Give a tiny model-aircraft servo its marking, and let the same piece help keep its lower cover shut.

- It goes on one side of the body. The flat part of that side is 17.6 mm long.
- Measured from the seam between cover and case, the case rises 8 mm to the mounting ears. The cover goes down 3.5 mm, the last 0.4 mm of it rounded.
- Both surfaces are nylon and lean inward from the seam by 0.5°.
- The body is 8 mm wide and must enter an 8.3 mm opening, so no more than 0.2 mm may be added.
- Dry indoor and outdoor use, with handling by greasy fingers.
- 100,000 a year, at low cost.

Self-adhesive PET film suits this: it resists grease, bends over the 1° break at the seam and can be cut quickly with a steel-rule die. At 0.1 mm thick it brings the body to 8.1 mm, which leaves 0.2 mm in the opening.

The blank is 16.2 × 8 mm, so it stays on the flat part of the side. Placed from 0.7 mm below the seam to 7.3 mm above it, it bridges the joint and stays clear of the ears and the cover's rounded edge. Most of the adhesive is on the case; the narrow strip on the cover only assists whatever holds the cover. Corners of 0.9 mm radius are less likely to lift than sharp ones.

The model, in CadQuery:

```python
"""Label, drawn flat. The origin is the middle of its adhesive face, which lies 3.3 mm above the seam."""

import cadquery as cq

LABEL_L = 16.2
LABEL_W = 8
LABEL_R = 0.9
LABEL_T = 0.1

result = (
    cq.Workplane("XY")
    .rect(LABEL_L, LABEL_W)
    .extrude(LABEL_T)
    .edges("|Z")
    .fillet(LABEL_R)
)
```
